- One of two uprights that hold a control panel inside a cabinet.
- Behind it run two horizontal steel tubes, 30 mm square with 2 mm walls. Datum: the lower edge of the lower tube. The upper tube starts 360 mm higher.
- The panel is 2 mm sheet. Two M5 × 8 screws fix it to each upright, at 75 and 332 mm, and go in from the front; nobody can reach behind.
- The panel and its gear weigh 15 kg, centred about 60 mm in front, so 75 N per upright.
- 40 a year, dry and indoors.

Both panel screws fall between the tubes, and 2 mm tube walls would not hold a tapped thread anyway. A flat strap across the two tubes puts steel where the screws are.

It is 380 mm long, from 5 to 385 mm, so it overlaps each tube by 25 mm for welding and stops 5 mm short of the outer edges. That leaves a corner for the weld bead.

At 5 mm thick it gives M5 one diameter of thread. The screw takes 2 mm of panel and 5 mm of strap, and its last millimetre comes out into free space.

The overhanging weight pulls the upper screw with only 75 × 60 / 257 = 18 N, so 30 mm of width is ample. S235, laser cut, tapped in a jig, welded and powder coated with the frame, with its threads plugged to keep the powder out.

The part in build123d (millimetres):

```python
"""Backplate strap, lying on its back: y runs up from its lower end, 5 above the brief's datum, and z toward the panel.

STRAP_Z and BACK_BOLT_Z are heights above the floor, where the datum stands at 80.
"""

from build123d import *

STRAP_Z = (85, 465)
STRAP_W = 30
STRAP_T = 5
BACK_BOLT_Z = (155, 412)
X, Y, Z = Vector(1, 0, 0), Vector(0, 1, 0), Vector(0, 0, 1)
STANDING = (Align.CENTER, Align.CENTER, Align.MIN)
CUT = Mode.SUBTRACT


def facing(point, way, along=None):
    """A place at the point, with its z along the way."""
    way = Vector(way)
    return Location(Plane(origin=point, x_dir=along or (Y if abs(way.X) > 0.9 else X), z_dir=way))


def block(x0, x1, y0, y1, z0, z1, mode=Mode.ADD):
    with Locations(((x0 + x1) / 2, (y0 + y1) / 2, (z0 + z1) / 2)):
        Box(abs(x1 - x0), abs(y1 - y0), abs(z1 - z0), mode=mode)


def rods(d, points, way, length, mode=Mode.ADD):
    with Locations(*[facing(p, way) for p in points]):
        Cylinder(d / 2, length, align=STANDING, mode=mode)


def holes(d, points, way, depth):
    rods(d, points, way, depth, CUT)


with BuildPart() as strap:
    block(-STRAP_W / 2, STRAP_W / 2, 0, STRAP_Z[1] - STRAP_Z[0], 0, STRAP_T)
    holes(5, [(0, z - STRAP_Z[0]) for z in BACK_BOLT_Z], Z, STRAP_T)

result = strap.part
```
